This is a corner leg of a two-seat bench for covered terraces. Take the leg's axis at the floor as datum, with X along the bench and Y toward the other leg of the same end.

Three rails end in it, each with a round tenon and a shoulder 27 mm from the axis:

- Seat rail, along X: tenon 29.8 mm, centred at z = 329, tip 19 mm past the axis. Its shoulder spans z = 313 to 365 and is 36 mm wide.
- Upper end rail, along Y: tenon 23.8 mm at z = 359, tip 9 mm past the axis. Its shoulder spans z = 339 to 367 and is 40 mm wide.
- Lower end rail, along Y: the same tenon at z = 100, with a shoulder 40 mm across.

A short seat board, z = 367 to 385, ends at y = 35.5. The leg carries up to 1,200 N down and about 180 N m from the seat rail. It stands on damp stone or tile. We need 600 a year of this hand.

The seat rail's tenon reaches 19 mm past the axis, so the leg needs wood behind it. A 60 mm teak pole leaves 10 mm behind the middle of the 50 mm deep hole, and clears the seat board by 5.5 mm.

The holes are 30 and 24 mm, stock flat-bottom drill sizes, which leaves 0.2 mm for glue. The upper two cross inside the leg with 3 mm of wood between them. At the larger hole 48% of the section remains, with a section modulus of about 9,400 mm³, so 180 N m gives 19 MPa against 53 MPa for young teak.

Each rail gets a flat 3 mm deep for its shoulder. The leg runs up to 410 mm, which leaves 39 mm of wood above the highest hole. The foot has an 8 mm radius and the top a 3 mm chamfer, both cut on a lathe; the holes are drilled in V-blocks. A small recess at z = 100 takes the head of a nail that pins the lower tenon.

The pole is sapwood, and on damp stone its bare end grain would draw up water and rot. So before assembly, the whole underside and the 8 mm radius are soaked with thin epoxy until the grain takes no more.

The model, in FreeCAD:

```python
"""Left leg."""

import FreeCAD as App
import Part
from FreeCAD import Vector
from math import sqrt

LEG_D = 60  # legs and rails are straight, without the knots and crooks that differ from branch to branch
LEG_H = 410
TOP_CHAMFER, FOOT_R = 3, 8  # the underside and the foot's radius are soaked with thin epoxy before assembly
SEAT_Z = 385
SLAT_T = 18
RAIL_D = 56
LONG_BED, END_BED = 26, 8  # from a seat rail's axis up to its flat; the end slat lies on its whole width
LONG_Z, END_Z = SEAT_Z - SLAT_T - LONG_BED, SEAT_Z - SLAT_T - END_BED
LOW_Z = 100
LONG_JOINT, END_JOINT = (30, 50), (24, 40)  # drill and depth of the mortise
LONG_DROP = 12  # a long rail's tenon lies below its axis, so that its mortise passes under the end rail's
SPOT_D, SPOT_DEPTH = RAIL_D + 1, 3  # a flat on the leg, on which a rail's shoulder seats
UPPER_SPOT_D, UPPER_SPOT_DROP = 44, 6  # an upper end rail's flat stops behind the end slat
COVE_R = 2  # a tenon's root and tip, and a mortise's mouth
RECESS_D = 4.5
RECESS_DEPTH = 2.5
PIN_OFF = 12  # the lower joints are nailed straight across, this far from the post's axis
LONG_SEAT, UPPER_SEAT, LOWER_SEAT = (LONG_Z, SPOT_D, LONG_Z - LONG_DROP), (END_Z - UPPER_SPOT_DROP, UPPER_SPOT_D, END_Z), (LOW_Z, SPOT_D, LOW_Z)
LEG_PINS = {hand: [Vector(hand * sqrt(LEG_D ** 2 / 4 - PIN_OFF ** 2), PIN_OFF, LOW_Z)] for hand in (1, -1)}


def mortise(joint, sunk):
    """A flat-bottomed hole down from the origin, with a rounded mouth that lies so far sunk."""
    r, depth = joint[0] / 2, joint[1]
    bulge = COVE_R * (1 - sqrt(0.5))
    mouth = Vector(r + COVE_R, 0, -sunk)
    wall_top = Vector(r, 0, -sunk - COVE_R)
    outline = Part.makePolygon([
        mouth,
        Vector(r + COVE_R, 0, 1),
        Vector(0, 0, 1),
        Vector(0, 0, -depth),
        Vector(r, 0, -depth),
        wall_top,
    ])
    cove = Part.Arc(wall_top, Vector(r + bulge, 0, -sunk - bulge), mouth).toShape()
    profile = Part.Face(Part.Wire(outline.Edges + [cove]))
    return profile.revolve(Vector(0, 0, 0), Vector(0, 0, 1), 360)


hand = 1
up = Vector(0, 0, 1)

post = Part.makeCylinder(LEG_D / 2, LEG_H)
post = post.makeChamfer(TOP_CHAMFER, [e for e in post.Edges if e.BoundBox.ZMin > LEG_H - 1])
post = post.makeFillet(FOOT_R, [e for e in post.Edges if e.BoundBox.ZMax < 1])
post.rotate(Vector(0, 0, 0), up, -90)

for way, joint, (spot_z, spot_d, z) in ((Vector(hand, 0, 0), LONG_JOINT, LONG_SEAT), (Vector(0, 1, 0), END_JOINT, UPPER_SEAT), (Vector(0, 1, 0), END_JOINT, LOWER_SEAT)):
    x, y = way.x * LEG_D / 2, way.y * LEG_D / 2
    turn = App.Rotation(up.cross(way), up, way, "ZXY")
    spot = Part.makeCylinder(spot_d / 2, 2 * SPOT_DEPTH, Vector(0, 0, -SPOT_DEPTH))
    spot.Placement = App.Placement(Vector(x, y, spot_z), turn)
    hole = mortise(joint, SPOT_DEPTH)
    hole.Placement = App.Placement(Vector(x, y, z), turn)
    post = post.cut(spot).cut(hole)

# Shallow holes for the joint nails' heads.
for pin in LEG_PINS[hand]:
    out = Vector(hand, 0, 0)
    post = post.cut(Part.makeCylinder(RECESS_D / 2, 2 * RECESS_DEPTH, pin - out * RECESS_DEPTH, out))

result = post
Part.show(result)
```
